This piece is the base of a pedestal that holds a linear axis over a steel deck. The axis's support is welded to two such pedestals, 475 mm apart along the foot's length, each on its own dowel. Datum is its centre on the deck. The deck has a seat 64 x 134 mm, 1 mm deep, with 6.5 mm corners, M8 threads at ±21 and ±53 mm, and a 6 mm dowel in the centre that stands 5 mm proud of the seat. On top stand two upright plates, 60 mm wide and 12 mm thick, centred at ±30 mm along the length, with a 12 mm web between them. Their lower edges are 12 mm over the deck's surface. If the axis runs into its stops, this pedestal takes about 1 kN sideways and 1 kN of lift. It sets the axis parallel to a second one, so it must sit true. 120 a year.

The uprights will be welded on, so the foot is S235, laser-cut from plate. Welding pulls it out of flat; the sole is therefore milled afterwards. It ends at 13 mm, which is 12 mm over the deck plus the 1 mm seat.

At 60 x 130 mm it leaves 2 mm all round in the seat, and its 1 mm corners clear the seat's radius. Position comes from the first foot's dowel alone, in a reamed 6 mm hole from below, 6 mm deep. The second foot's dowel sets the direction. Round holes in both feet would leave 0.03 mm of play at most, too little to rely on over 475 mm: the support might not go onto its dowels. The second foot therefore has a slot 6 mm wide and 8 mm long, along the foot's length and as deep as the hole, which leaves 1 mm each way. The program builds this foot; with `SLOTTED = False` it builds the first one. The slot and the other foot's round hole are both cut after welding, in the set-up that mills the soles; cut earlier, they would be pulled out of line and turn the axis.

Four 9 mm holes take the M8 screws. Their rows at ±53 mm leave 9 mm between a 16 mm washer and the upright's face, enough for the weld. The four screws share 1 kN of lift, 250 N each, and hold the side load by friction.

The part in CadQuery (millimetres):

```python
"""Drive foot. The origin is the middle of the sole, which lies in the seat, 1 mm under the deck's surface."""

import math
import cadquery as cq

CLEAR = {2.5: 2.9, 3: 3.4, 4: 4.5, 5: 5.5, 6: 6.6, 8: 9}
LEAD_IN = 0.5
PLATE = 12
REAM_STOCK = 0.2
DRIVE_W = 60
IDLE_W = 35
FOOT_L = 130
FOOT_PITCH = 106
FOOT_SPAN = {DRIVE_W: 42, IDLE_W: 18}
FOOT_SEAT = 1
FOOT_T = PLATE + FOOT_SEAT
DECK_DOWEL_D, DECK_DOWEL_L, DECK_DOWEL_DEPTH = 6, 12, 7
DOWEL_HOLE_DEPTH = DECK_DOWEL_L - DECK_DOWEL_DEPTH + 1
DOWEL_SLOT_L = 8  # leaves 1 each way along the line of the two dowels
SLOTTED = True  # the second foot of each pair; False builds the first one, with the round hole


def bore_blind(d, depth):
    """H7 seat with a lead-in, going up from the origin, over a drilled pilot hole."""
    r, pilot_r = d / 2, (d - REAM_STOCK) / 2
    tip = pilot_r / math.tan(math.radians(59))
    return (
        cq.Workplane("XZ")
        .polyline([
            (0, 0),
            (r + LEAD_IN, 0),
            (r, LEAD_IN),
            (r, depth),
            (pilot_r, depth),
            (pilot_r, depth + 1),
            (0, depth + 1 + tip),
        ])
        .close()
        .revolve(360, (0, 0), (0, 1))
    )


width = DRIVE_W

foot = (
    cq.Workplane("XY")
    .box(width, FOOT_L, FOOT_T, centered=(True, True, False))
    .edges("|Z")
    .fillet(1)
    .faces("<Z")
    .workplane(origin=(0, 0, 0))
    .rarray(FOOT_SPAN[width], FOOT_PITCH, 2, 2)
    .hole(CLEAR[8])
)

if SLOTTED:  # slot or hole is cut after welding, with the sole
    slot = cq.Workplane("XY").slot2D(DOWEL_SLOT_L, DECK_DOWEL_D, 90).extrude(DOWEL_HOLE_DEPTH)
    # its lead-in
    lead_in = (
        cq.Workplane("XY")
        .slot2D(DOWEL_SLOT_L + 2 * LEAD_IN, DECK_DOWEL_D + 2 * LEAD_IN, 90)
        .extrude(LEAD_IN, taper=45)
    )
    foot = foot.cut(slot).cut(lead_in)
else:
    foot = foot.cut(bore_blind(DECK_DOWEL_D, DOWEL_HOLE_DEPTH))

result = foot
```
